- Closes the back of a servo motor against dust and water jets, IP65; it comes off for service.
- Datum: the joint face on the rear shield, 74 wide and 74.5 high (37.5 of it above the shaft's axis), with clipped corners. There is 19 mm of room behind it.
- M3 threads in the shield on a 65.6 circle, one in the middle of each side. Their posts reach in to 28.2 from the axis.
- Seal: a 1.5 mm rubber cord of 70 Shore A that passes 29.2 from the axis at each screw. Between the screws it lies on the shield's wall, whose inner face is 33.8 from the axis on each side. The wall is at least 3.2 thick at the joint, but only 2 at the grooves in its left and right sides, about 12 to 18.5 above and below the axis.
- The shaft's tail ends 0.5 in front of the joint and turns at up to 6,000 rpm with a nut 15 across its corners.
- The fixed resolver's back, a ring from 21 to 34 across, lies 4 in front of the joint. Loose leads lie around it and mustn't reach the nut.
- 6,000 needed a year.

The leads set the unusual feature here: a collar, 26 mm in mean diameter and 3.6 mm high, that ends 0.4 mm short of the resolver's back. It shuts the turning nut in. Die casting in A380 forms it together with the plate, so there is no extra guard to fit.

The plate is 3.3 mm thick and seats metal on metal, so the groove alone sets the seal's squeeze. At 1.15 mm deep it presses the 1.5 mm cord by 23%; at 1.9 mm wide it is 81% full, which leaves the rubber somewhere to go. The groove bends inboard of each screw, so the screw holes stay outside the seal.

A low ring, 28 mm in radius, centres the lid between the four posts with 0.2 mm of play. Countersinks keep the M3 heads flush. A recess 0.8 mm deep gives the shaft's tail 1.3 mm of clearance.

CAD program (CadQuery, mm):

```python
"""Lid. z = 0 is the face that lies on the shield; the pilot centres it between the four posts, and the guard shuts the shaft's tail in."""

import math
import cadquery as cq

LEAD_IN = 0.5
BODY = 75
BODY_CORNER = 9
SEAM_Z = -83.5
REAR_Z = -111
CLEARANCE = {2.5: 2.9, 3: 3.4, 4: 4.5}
DRAFT_OUT, DRAFT_IN = 1, 2
ROOM_WALL, ROOM_R = 3.2, 3
ROOT_R = 1
LID_T, LID_CORNER_R, LID_EDGE_R = 3.3, 1.2, 0.5
LID_SCREW_PCD, LID_SINK_D = 65.6, 6.8
LID_PILOT_W, LID_PILOT_H, LID_PILOT_PLAY = 2, 2, 0.2
LID_RECESS_D, LID_RECESS_DEPTH = 20, 0.8  # clears the shaft's tail
LID_GUARD_D, LID_GUARD_W, LID_GUARD_GAP = 26, 1.5, 0.4  # a collar up to the resolver's back keeps the leads off the turning nut
LID_GROOVE_W, LID_GROOVE_DEPTH = 1.9, 1.15  # squeezes the 70 Shore A cord by 23% and is 81% full
GASKET_LAND, GASKET_DETOUR, GASKET_BEND_IN, GASKET_BEND_OUT = 1, 3.6, 2.5, 3  # from the cord's middle
RESOLVER_Z, RESOLVER_L = -91, 16


def tan(angle):
    return math.tan(math.radians(angle))


def polar(radius, angle):
    return radius * math.cos(math.radians(angle)), radius * math.sin(math.radians(angle))


LID_GUARD_H = RESOLVER_Z - RESOLVER_L - REAR_Z - LID_GUARD_GAP
REAR_INSET = (SEAM_Z - REAR_Z) * tan(DRAFT_OUT)
LID_POST_R = LID_SCREW_PCD / 2 - GASKET_DETOUR - GASKET_LAND


def outline(points):
    """A closed outline through points (x, y); a third number rounds that corner."""
    wire = cq.Wire.makePolygon([cq.Vector(*p[:2]) for p in points], close=True)
    for radius in sorted({p[2] for p in points if len(p) == 3}):
        corners = [p[:2] for p in points if p[2:] == (radius,)]
        wire = wire.fillet2D(radius, [v for v in wire.Vertices() if any(math.dist((v.X, v.Y), c) < 1e-5 for c in corners)])
    return wire


def round_feature(*points):
    """A round feature from its outline (radius, z)."""
    return cq.Workplane("XZ").placeSketch(cq.Sketch().face(outline(points))).revolve(360, (0, 0, 0), (0, 1, 0))


def mirrored(points):
    """The points, then the same below the x axis on the way back."""
    return points + [(p[0], -p[1], *p[2:]) for p in reversed(points)]


def turned_by(points, angle):
    c, s = polar(1, angle)
    return [(p[0] * c - p[1] * s, p[0] * s + p[1] * c, *p[2:]) for p in points]


def wall_corners(inset=0):
    """One side of the shield's wall at the rear face, from the inside: a corner, the post of a lid screw, a corner."""
    half = BODY / 2 - REAR_INSET - ROOM_WALL - inset
    diagonal = BODY - BODY_CORNER - (REAR_INSET + ROOM_WALL + inset) * math.sqrt(2)
    past = GASKET_LAND + inset
    flank = GASKET_DETOUR + past
    return mirrored([(half, half - diagonal, ROOM_R - inset), (half, -flank, GASKET_BEND_OUT - past), (LID_POST_R - inset, -flank, GASKET_BEND_IN + past)])


def gasket_corners(inset=0):
    """The line of the lid's gasket."""
    return [p for k in range(4) for p in turned_by(wall_corners(inset - GASKET_LAND), 90 * k)]


def lid_corners(inset=0):
    """The lid's section: a chamfered square."""
    top = BODY / 2 - inset
    half = top - REAR_INSET
    diagonal = BODY - BODY_CORNER - (REAR_INSET + inset) * math.sqrt(2)
    right = [(diagonal - half, -half), (half, half - diagonal), (half, diagonal - half), (diagonal - top, top)]
    return [(x, y, LID_CORNER_R) for x, y in right + [(-x, y) for x, y in reversed(right)]]


pilot, lean = LID_POST_R - LID_PILOT_PLAY, tan(4 * DRAFT_IN)
foot = LID_GUARD_W / 2 + LID_GUARD_H * lean

sections = [outline(lid_corners(-z * tan(1.5 * DRAFT_IN))).moved(cq.Location(cq.Vector(0, 0, z))) for z in (0, -LID_T)]
lid = cq.Workplane(obj=cq.Solid.makeLoft(sections, True)).faces("<Z").edges().fillet(LID_EDGE_R)

lid = lid.union(round_feature(
    (pilot, 0), (pilot - LID_PILOT_H * lean, LID_PILOT_H, LEAD_IN), (pilot - LID_PILOT_W, LID_PILOT_H, LEAD_IN),
    (pilot - LID_PILOT_W - LID_PILOT_H * lean, 0)))

flank = [(LID_GUARD_W / 2, LID_GUARD_H, LEAD_IN), (foot, 0, ROOT_R), (foot + ROOT_R, 0), (foot + ROOT_R, -ROOT_R)]
lid = lid.union(round_feature(*[(LID_GUARD_D / 2 + side * across, *rest) for side in (1, -1) for across, *rest in flank[::side]]))

# the gasket's groove
groove = (
    cq.Sketch()
    .face(outline(gasket_corners(-LID_GROOVE_W / 2)))
    .face(outline(gasket_corners(LID_GROOVE_W / 2)), mode="s")
)
lid = lid.cut(cq.Workplane("XY").placeSketch(groove).extrude(-LID_GROOVE_DEPTH))

lid = lid.cut(round_feature(
    (0, -LID_RECESS_DEPTH), (LID_RECESS_D / 2 - LID_RECESS_DEPTH, -LID_RECESS_DEPTH), (LID_RECESS_D / 2, 0), (0, 0)))

result = (
    lid.faces("<Z")
    .workplane(origin=(0, 0, -LID_T))
    .polarArray(LID_SCREW_PCD / 2, 0, 360, 4)
    .cskHole(CLEARANCE[3], LID_SINK_D, 90)
)
```
